This is the outer side wall of a fibre reel on a robot's deck, one a robot, 25 a year. It ties the reel's frame together and carries a boom that leads the fibre away.

From the wall's inner face, with y forward of the spool's axis and z above the deck:
- deck threads M5, 22 mm inwards, at y = -70 and 95;
- a rotary joint with an M20 stem at (0, 160);
- a 10 mm bush for a lead screw at (-68, 226);
- cross ties with M5 threads at (-86, 200), (40, 249) and (84, 249);
- the boom's clamp, flat on the outer face, with M5 threads at (-15, 208) and (47, 219). It covers the tie at (40, 249).

The spool, 160 mm across, turns 7.5 mm inside the wall. A snag pulls 24 N at the boom's end, 0.6 m out. Rain and sun.

A snag puts about 14 N m into the wall, and the ties hold its upper end, so one folded sheet does: 4 mm 5052, which bends without cracking and stands the weather. It is cut by laser with its holes, then folded once.

The foot turns inwards under the spool and reaches 36 mm, enough for the deck screws at 22. The wall stands 256 mm high to take in the upper ties.

The tie screws are countersunk from outside, since the boom's clamp must lie flat over one of them. The clamp's own screws are countersunk from inside, so their heads take nothing from the 7.5 mm beside the spool. The rotary joint gets a 20.5 mm hole and a nut. The bush's hole is reamed in a jig, because it keeps the lead screw in line.

CAD program (CadQuery, mm):

```python
"""Left reel cheek."""

import cadquery as cq

REEL_H = 160
REEL_T = 4
BOOM_DROOP = 10
BOOM_AT = (-10, 66)
WIND_AT = (-68, 66)
CLEAR = {5: 5.5, 20: 20.5}


def countersinks(body, face, points, m):
    """For ISO 10642 heads, flush."""
    return body.copyWorkplane(face).pushPoints(points).cskHole(CLEAR[m], 2 * 1.12 * m, 90)


REEL_FEET = (-70, 95)
REEL_BAR_AT, BRIDGE_AT, BRIDGE_SCREWS = (-86, REEL_H + 40), (62, REEL_H + 89), (-22, 22)
REEL_TIES = [REEL_BAR_AT] + [(BRIDGE_AT[0] + y, BRIDGE_AT[1]) for y in BRIDGE_SCREWS]
BOOM_PLACE = cq.Location((0, BOOM_AT[0], REEL_H + BOOM_AT[1]), (1, 0, 0), BOOM_DROOP)
BOOM_SCREWS = [(0, -8, -17), (0, 55, -17)]

top, bend_r = REEL_H + 96, 5

# The folded sheet: a foot to the right and an upright wall
sheet = (
    cq.Workplane("XZ")
    .polyline([(36, 0), (-REEL_T, 0), (-REEL_T, top), (0, top), (0, REEL_T), (36, REEL_T)])
    .close()
    .extrude(130, both=True)
)
sheet = sheet.edges("|Y").edges(cq.selectors.NearestToPointSelector((0, 0, REEL_T))).fillet(bend_r)
sheet = sheet.edges("|Y").edges(cq.selectors.NearestToPointSelector((-REEL_T, 0, 0))).fillet(bend_r + REEL_T)

# The cheek's outline, seen from the side
outline = (
    cq.Workplane("YZ")
    .polyline([(-86, 0), (115, 0), (115, 40), (95, top), (-98, top), (-98, REEL_H + 20), (-86, 40)])
    .close()
    .extrude(40, both=True)
)
outline = outline.edges("|X").edges(">Z").edges(">Y").fillet(8)
outline = outline.edges("|X").edges(">Z").edges("<Y").fillet(14)

piece = sheet.intersect(outline)

inside = cq.Workplane("YZ")
outside = cq.Workplane("ZY", origin=(-REEL_T, 0, 0))
foot = cq.Workplane("XY", origin=(0, 0, REEL_T))

piece = piece.copyWorkplane(foot).pushPoints([(22, y) for y in REEL_FEET]).hole(CLEAR[5])
piece = countersinks(piece, outside, [(z, y) for y, z in REEL_TIES], 5)
piece = piece.copyWorkplane(inside).pushPoints([(0, REEL_H)]).hole(CLEAR[20])
# The bush's 10 mm hole is reamed
piece = piece.copyWorkplane(inside).pushPoints([(WIND_AT[0], REEL_H + WIND_AT[1])]).hole(10)
boom_points = [(BOOM_PLACE * cq.Location(p)).toTuple()[0][1:] for p in BOOM_SCREWS]
piece = countersinks(piece, inside, boom_points, 5)

result = piece
```
